On a servo motor's shaft, this pinion drives the first gear stage of a robot's base. All depths count from the motor's face. The shaft is 16 mm thick from a shoulder at 28 mm to its end at 58 mm, with a 5 x 5 x 20 mm key and an M6 thread in its end. The wheel has 77 teeth of module 1.5, lies between 54 and 66 mm, and turns 75 mm from the shaft's axis. The motor is lowered in with the pinion on it, whose end enters a 42 mm bore. Torque peaks at about 13 N m, in both directions, at up to 3,810 rpm, in grease. One goes into each of 1,500 robots a year.

The centre distance fixes the teeth: 2 × 75 / 1.5 − 77 = 23. Over the tips that makes 37.5 mm, which fits into the 42 mm bore.

The teeth are 15 mm wide, from 53 to 68 mm, so they cover the wheel's 12 mm with 1 to 2 mm over at each side. At 13 N m the tooth force is 13 / 0.01725 = 750 N, and the root stress about 750 / (12 × 1.5 × 0.33) = 126 MPa. Constant reversing and wear call for hard flanks, so the blank is 16MnCr5, turned, broached, hobbed and case-hardened, with its bore ground afterwards.

A 28 mm hub reaches back to the shaft's shoulder. At the free end a counterbore, 20 mm wide and 9.5 mm deep, takes an end washer and the M6 head. Its floor lies 0.5 mm beyond the shaft's end, so the screw clamps the pinion against the shoulder and not the washer against the shaft.

The part in CadQuery (millimetres):

```python
"""J1 pinion."""

import math
import cadquery as cq

LEAD = 0.5
J1_MODULE = 1.5
J1_PINION_TEETH = 23
BACKLASH = 0.08
SHAFT, SHOULDER, REACH = 16, 28, 58
LARGE_KEY = (5, 20, 3)


def gear_outline(plane, module, teeth):
    """Involute teeth of 20 degrees, one of them on +X."""
    pitch, alpha = module * teeth / 2, math.radians(20)
    base, root, tip = pitch * math.cos(alpha), pitch - 1.25 * module, pitch + module

    def flank(r, k, side):
        roll = math.acos(min(base / r, 1))
        half = (math.pi * module / 2 - BACKLASH) / (2 * pitch) + math.tan(alpha) - alpha - math.tan(roll) + roll
        angle = 2 * math.pi * k / teeth + side * half
        return r * math.cos(angle), r * math.sin(angle)

    gear = plane.moveTo(*flank(root, 0, -1))
    for k in range(teeth):
        if k:
            gear = gear.lineTo(*flank(root, k, -1))
        gear = (
            gear.lineTo(*flank(base, k, -1))
            .threePointArc(flank(pitch, k, -1), flank(tip, k, -1))
            .lineTo(*flank(tip, k, 1))
            .threePointArc(flank(pitch, k, 1), flank(base, k, 1))
            .lineTo(*flank(root, k, 1))
        )
    return gear.close()


def cut_teeth(body, module, teeth, z0, z1):
    blank = cq.Workplane("XY", origin=(0, 0, z0)).circle(module * (teeth / 2 + 2))
    return body.cut(gear_outline(blank, module, teeth).extrude(z1 - z0))


def keyway_top(key, d):
    return d / 2 + key[0] - key[2] + 0.2


def hub_keyway(body, key, d, z0, z1):
    slot = cq.Workplane("XY", origin=(0, 0, z0)).box(
        keyway_top(key, d), key[0], z1 - z0, centered=(False, True, False)
    )
    return body.cut(slot)


INPUT_END, INPUT_TEETH_W, WASHER_Z = -REACH - 10, 15, -REACH - 0.5
TEETH_END = INPUT_END + INPUT_TEETH_W
TIP_R = J1_MODULE * (J1_PINION_TEETH + 2) / 2
HUB_R, WASHER_R, BORE_R = 28 / 2, 20 / 2, SHAFT / 2

# The (r, z) corners of the turned piece, with a lead-in chamfer on each square outer edge.
J1_PINION = [
    (TIP_R - LEAD, INPUT_END),
    (TIP_R, INPUT_END + LEAD),
    (TIP_R, TEETH_END - LEAD),
    (TIP_R - LEAD, TEETH_END),
    (HUB_R, TEETH_END),
    (HUB_R, -SHOULDER - LEAD),
    (HUB_R - LEAD, -SHOULDER),
    (BORE_R + LEAD, -SHOULDER),
    (BORE_R, -SHOULDER - LEAD),
    (BORE_R, WASHER_Z + LEAD),
    (BORE_R + LEAD, WASHER_Z),
    (WASHER_R, WASHER_Z),
    (WASHER_R, INPUT_END + LEAD),
    (WASHER_R + LEAD, INPUT_END),
]

part = cq.Workplane("XZ").polyline(J1_PINION).close().revolve(360, (0, 0), (0, 1))
part = cut_teeth(part, J1_MODULE, J1_PINION_TEETH, INPUT_END, TEETH_END)
part = hub_keyway(part, LARGE_KEY, SHAFT, INPUT_END, -SHOULDER)

result = part
```
